A delivery robot's wheel is an outer-rotor hub motor. This part closes the open side of its turning bell and drives the brake disc. Stations run from the bell's rim face toward the brake.
- Bell: rim 134 mm across, bore 116 mm, six M3 threads on a 125 mm circle. The motor's air gap is 0.5 mm.
- Bearing 6004 (42 x 12 mm) from 2 to 14 mm. Its outer ring turns with the part, and a wave washer pushes it toward the brake. Radial load up to 500 N.
- Shaft seal, 35 mm across and 7 mm wide, from 15 to 22 mm.
- Brake disc from 14 to 20 mm, with a 52.1 mm bore and two flats 48.1 mm apart; 12 N m.
- An encoder ring, 52 x 44 x 4 mm, is bonded on the bell side.
- The brake housing leaves a 56 mm opening beyond 10.7 mm, and ends the room at 24 mm.
- 400 a year.

Bearing, seal, disc and bell all share one axis, so this is a turned part in 6061 aluminium. The spigot and the bearing seat are cut in one chucking. The spigot has 0.12 mm play in the bell, which can shift the rotor 0.06 mm, little against the 0.5 mm air gap.

The bearing seat is 41.98 mm, a tight fit, because the outer ring turns under the load. A shoulder at 14 mm takes the washer's push, and the seal has its 35 mm bore beyond it.

The boss is 52 mm across and passes through the brake's opening. Two milled flats, 48 mm apart, drive the disc. Half of each flat carries about 6000 / 6.7 = 900 N on 10 x 6 mm, or 15 MPa. The flats run 2 mm past the shoulder, where 3 mm of wall remains round the bearing.

The flange is 5 mm thick, with six 3.4 mm holes. Its flat inner face takes the encoder ring.

CAD program (build123d, mm):

```python
"""Hub lid.

It stands on its brake end, at z = 0, and the bell's rim face lies at z = 23.
The stations in the code run toward the bell, against the brief's: 196 is the brake end, 219 the rim face.
"""

import math
from build123d import *

SIDES = (1, -1)  # left, right
CLEAR = {3: 3.4, 4: 4.5, 5: 5.5, 6: 6.6, 8: 9}
BEARING_D = 42
INNER_BEARING_X = 205
SEAL_D = 35
SPIGOT_PLAY = 0.12
BEARING_SEAT = BEARING_D - 0.02  # N7: the outer rings turn under the load
BELL_X = 219
BELL_RIM_D = 134
BELL_BORE = 116
LID_X, LID_T, LID_SPIGOT, LID_BOSS_D, LID_FLATS, LID_FLATS_L, LID_PCD = 196, 5, 3, 52, 48, 11, 125
HUB_SCREWS = 6


def sin(degrees):
    return math.sin(math.radians(degrees))


def cos(degrees):
    return math.cos(math.radians(degrees))


def circle_of(diameter, count, start=0):
    return [(diameter / 2 * cos(start + 360 * k / count), diameter / 2 * sin(start + 360 * k / count)) for k in range(count)]


def holes(places, d, reach=8):
    """Holes that run that far to both sides of their places."""
    with Locations(*places):
        Cylinder(d / 2, 2 * reach, mode=Mode.SUBTRACT)


def turned(profile, origin=0):
    """Adds a body of revolution about z from (diameter, station) pairs; the station origin lies on z = 0."""
    with BuildSketch(Plane.XZ) as section:
        Polygon(*[(d / 2, z - origin) for d, z in profile], align=None)
    revolve(section.sketch, Axis.Z)


def block(x0, x1, y0, y1, z0, z1, mode=Mode.ADD):
    with Locations(((x0 + x1) / 2, (y0 + y1) / 2, (z0 + z1) / 2)):
        Box(abs(x1 - x0), abs(y1 - y0), abs(z1 - z0), mode=mode)


LID_HOLES = circle_of(LID_PCD, HUB_SCREWS, 30)
LID_FACE_X, LID_SHOULDER_X = BELL_X - LID_T, INNER_BEARING_X
LID_OUTSIDE = [(LID_BOSS_D - 2, LID_X), (LID_BOSS_D, LID_X + 1), (LID_BOSS_D, LID_FACE_X), (BELL_RIM_D - 1, LID_FACE_X), (BELL_RIM_D, LID_FACE_X + 0.5)]
LID_SPIGOT_PROFILE = [(BELL_RIM_D, BELL_X), (BELL_BORE - SPIGOT_PLAY, BELL_X), (BELL_BORE - SPIGOT_PLAY, BELL_X + LID_SPIGOT - 0.5), (BELL_BORE - 1, BELL_X + LID_SPIGOT)]
LID_INSIDE = [(BELL_BORE - 8, BELL_X + LID_SPIGOT), (BELL_BORE - 8, BELL_X), (BEARING_D + 1, BELL_X), (BEARING_SEAT, BELL_X - 0.5), (BEARING_SEAT, LID_SHOULDER_X), (SEAL_D, LID_SHOULDER_X)]

with BuildPart() as lid:
    turned([*LID_OUTSIDE, *LID_SPIGOT_PROFILE, *LID_INSIDE, (SEAL_D, LID_X + 0.7), (SEAL_D + 1.4, LID_X)], LID_X)
    for s in SIDES:  # the flats drive the brake disc
        block(s * LID_FLATS / 2, s * LID_BOSS_D, -LID_BOSS_D, LID_BOSS_D, 0, LID_FLATS_L, Mode.SUBTRACT)
    holes([(x, y, BELL_X - LID_X) for x, y in LID_HOLES], CLEAR[3])

result = lid.part
```
